- Sliding half of a side arm. It carries one end of the rear rail of a rotisserie frame and sets the frame's width over 140 mm, with a firm stop at each end.
- Datum: y forward from the rail's rear face, x inward from the fixed arm's web, z up from the skewer sockets.
- Rail: M4 screws come through it from the front at x = 9.5, z = ±13.
- Fixed arm: 62.4 mm high inside, with lips 14.7 mm from its web. Its rear end is 8.6 mm behind the datum when narrow and 131.4 mm ahead of it when wide.
- Clamp, fixed to that arm: M5 screw at z = 0, with y = 9.4 narrow and 149.4 wide. A key 4.5 mm high ends 9.5 mm ahead of the screw's axis.
- Gear case: rear face 175.8 mm ahead when narrow.
- Load: 23 N along the slide.
- Hot, greasy, outdoors.
- 40,000 a year, left and right alike.

Length comes first. At 170 mm the channel stays 6 mm short of the gear case when narrow, and 39 mm of it remain in the arm when wide.

The section is a plain channel in 0.8 mm stainless 430, 61.8 mm high with 14 mm flanges. That leaves 0.3 mm above and below and 0.7 mm to the lips, so it slides by hand even when greasy.

The slot does the stopping. It is 152 mm long and runs from 6.9 to 158.9 mm. Its rear end meets the clamp screw at the narrow setting and its front end meets the key at the wide one. It is 5.5 mm high, to pass both.

An end tab folds inward behind the rail. Its tapped collars give 1.8 mm of M4 thread, so no loose nuts are needed. Slot, collars and folds all come from one die, and the piece is symmetrical, so it fits both sides.

The part in OpenSCAD (millimetres):

```openscad
// Inner side. Slotted channel, the same left and right; y = 0 is the face of the end tab that carries the rail, and y runs rearward, against the brief's.

$fn = 96;
eps = 0.01;

T = 0.8;  // thickness
R = 1.2;  // inside radius
THREAD = 4;
COLLAR_H = 1;  // tapped collars, drawn from the sheet, take the rail's screws
CORNER_R = 2;  // outer corners
NICK = 0.4;  // the sharpest that a punch has
SPACER_L = 12;
WALL_Y = T + SPACER_L;
SCREW_Z = [-13, 13];
SIDE_H = 64;
PLAY = 0.3;  // between the flanges of the nested channels
INNER_H = SIDE_H - 2 * (T + PLAY);
INNER_L = 170;
INNER_FLANGE = 14;
END_TAB_H = 56;
END_TAB_SCREW = 9.5;  // the screws are measured from the outside of the web
END_TAB_LAP = 4;  // length of web that the end tab shares with the channel
WIDTH = 215;  // clear between the gear wall and the rail's foot
WIDTH_MIN = 160;
WIDTH_MAX = 300;
CLAMP_Y = 180;
CLAMP_D = 5;
SLOT_W = 5.5;
NUT_T = 1.5;
NUT_W = 13;
NOSE_X = NUT_W / 2 + 2 * NUT_T;
LEDGE = 15;
RAIL_Y = WALL_Y + T + WIDTH + LEDGE;
SLOT_L = WIDTH_MAX - WIDTH_MIN + CLAMP_D / 2 + NOSE_X;  // its ends stop against the clamp screw and the nut's nose
SLOT_Y = CLAMP_Y + CLAMP_D / 2 - SLOT_L / 2 - (RAIL_Y + T - WIDTH + WIDTH_MIN);  // its middle, from the inner side's end tab


// Flat outline from the web to the free edge, whose corners are rounded.
module outline(width) {
    hull() {
        translate([0, -width / 2])
            square([INNER_FLANGE - CORNER_R, width]);
        for (s = [-1, 1])
            translate([INNER_FLANGE - CORNER_R, s * (width / 2 - CORNER_R)])
                circle(CORNER_R);
    }
}

// Section from x, with both bends rounded.
module channel_section(x, height, r) {
    hull() {
        for (s = [-1, 1])
            translate([x + r, s * (height / 2 - r)])
                circle(r);
        translate([x + r, -height / 2])
            square([INNER_FLANGE - r, height]);
    }
}

// Section from x up to y, with its one bend rounded.
module tab_section(x, y, r, length) {
    hull() {
        translate([x + r, y - r])
            circle(r);
        translate([x + r, y - length])
            square([INNER_FLANGE - r, length]);
        translate([x, y - length])
            square([INNER_FLANGE, length - r]);
    }
}

// web and flanges
module channel() {
    intersection() {
        rotate([90, 0, 0])
            linear_extrude(INNER_L + 1)
                difference() {
                    channel_section(0, INNER_H, R + T);
                    channel_section(T, INNER_H - 2 * T, R);
                }
        translate([0, -(INNER_L + R) / 2, 0])
            linear_extrude(INNER_H + 2, center = true)
                outline(INNER_L - R);
    }
}

// web and end tab
module end_tab() {
    intersection() {
        linear_extrude(INNER_H, center = true)
            difference() {
                tab_section(0, T, R + T, END_TAB_LAP + T);
                tab_section(T, 0, R, END_TAB_LAP + eps);
            }
        rotate([90, 0, 0])
            linear_extrude(4 * END_TAB_LAP, center = true)
                outline(END_TAB_H);
    }
}

module slot() {
    translate([-eps, SLOT_Y, 0])
        rotate([90, 0, 90])
            linear_extrude(T + 2 * eps)
                offset(r = NICK)
                    square([SLOT_L - 2 * NICK, SLOT_W - 2 * NICK], center = true);
}

// Cylinders along y at the rail's screws.
module at_screws(y, d, h) {
    for (z = SCREW_Z)
        translate([END_TAB_SCREW, y, z])
            rotate([-90, 0, 0])
                cylinder(d = d, h = h);
}

difference() {
    union() {
        channel();
        end_tab();
        // collars
        at_screws(T - eps, THREAD + T, COLLAR_H + eps);
    }
    slot();
    // holes
    at_screws(-eps, THREAD, T + COLLAR_H + 2 * eps);
}
```
